- Carries the two chain sprockets of one track and turns them with the drive shaft.
- Datum: the track's middle plane on the shaft's axis; plus is away from the robot.
- Shaft: 25 mm, with an 8 × 7 × 63 mm key centred on the datum, standing 3 mm out of the shaft.
- Sprockets: 8 mm thick, middle planes at ±43 mm, bores 56 mm, six 6.6 mm holes on a 72 mm circle. They go on from the ends.
- Bearings: inner rings face the hub at −59 and +52 mm. Only the rings may be touched, up to 34.4 mm diameter.
- A retaining ring just before the inner bearing leaves a 42 mm passage.
- The shaft's end screw clamps bearings and hub with about 10 kN.
- Torque: up to 160 N m, when a clutch slips.
- Mud and grit; 40 a year.

At 160 N m the key pushes with 160,000 / 12.5 = 12,800 N. Over its 55 mm of straight length and 3 mm of height that is 78 MPa, which 6061-T6 carries. So the hub can be aluminium, turned from bar in two chuckings and broached right through.

Each sprocket is centred on a 55.97 mm pilot and lies against an 86 mm flange. The flange is 12 mm thick, for two diameters of M6 thread. Six tapped holes match the sprocket. Between the flanges the hub narrows to 46 mm, which still leaves 7 mm of metal over the keyway.

The noses set the bearings' distance, so one is longer: it ends at −59 mm, the other at +52. Both are 34.4 mm across, which passes the retaining ring and touches only the inner rings. The clamp puts about 31 MPa on their chamfered ends. The keyway's corners leave just 0.9 mm of wall there, but the key itself ends well before the noses.

The part in OpenSCAD (millimetres):

```openscad
// Drive hub.

$fn = 96;
eps = 0.01;

LEAD = 0.5;  // lead-in chamfer
SLIP = 0.03;  // off the diameter of a pilot
CHAIN_X = 43;
SPROCKET_T = 8;
SPOKES = 6;
HUB_PILOT = 56;
HUB_PCD = 72;
HUB_D = 86;
HUB_FLANGE = 12;
HUB_WAIST = 46;
HUB_END = CHAIN_X + SPROCKET_T / 2;
HUB_FACE = CHAIN_X - SPROCKET_T / 2;
B6205 = [25, 52, 15, 34.4];
CLIP_T = 2;
CLIP_LAND = 5;
SHAFT_D = 25;
HUB_NOSE_D = B6205[3];
HUB_NOSE = 52;
INNER_NOSE = HUB_NOSE + CLIP_LAND + CLIP_T;  // the hub reaches through the outer circlip to the inner bearing
SHAFT_KEY = [8, 7, 63, 4, 3.3];

// Places on a bolt circle.
module ring(pcd, count, start = 0) {
    for (k = [0 : count - 1])
        rotate([0, 0, start + 360 * k / count])
            translate([pcd / 2, 0, 0])
                children();
}

function half_section_point(p) = [p[0] / 2, p[1]];

// (diameter, z) points of a turned outline; a third number chamfers that corner.
function broken(outline) =
    let (n = len(outline))
    [for (k = [0 : n - 1])
        let (p = outline[k], corner = half_section_point(p))
        each len(p) == 2
            ? [corner]
            : [for (j = [k + n - 1, k + 1])
                let (along = half_section_point(outline[j % n]) - corner)
                corner + along * p[2] / norm(along)]];

// The same outline below z = 0, taken in the opposite order.
function below(outline) =
    [for (k = [len(outline) - 1 : -1 : 0])
        let (p = outline[k])
        len(p) == 2 ? [p[0], -p[1]] : [p[0], -p[1], p[2]]];

module keyway(key, d, length) {
    translate([0, -key[0] / 2, -length])
        cube([d / 2 + key[4], key[0], 2 * length]);
}

HUB_OUTSIDE = [
    [HUB_WAIST, HUB_FACE - HUB_FLANGE],
    [HUB_D, HUB_FACE - HUB_FLANGE],
    [HUB_D, HUB_FACE, LEAD],
    [HUB_PILOT - SLIP, HUB_FACE],
    [HUB_PILOT - SLIP, HUB_END, LEAD]
];

function hub_half(nose) = concat(HUB_OUTSIDE, [
    [HUB_NOSE_D, HUB_END],
    [HUB_NOSE_D, nose, LEAD],
    [SHAFT_D, nose, LEAD]
]);

DRIVE_HUB = concat(hub_half(HUB_NOSE), below(hub_half(INNER_NOSE)));

difference() {
    rotate_extrude()
        polygon(broken(DRIVE_HUB));
    keyway(SHAFT_KEY, SHAFT_D, INNER_NOSE + eps);
    ring(HUB_PCD, SPOKES)
        cylinder(d = 6, h = 2 * (HUB_FACE + eps), center = true);
}
```
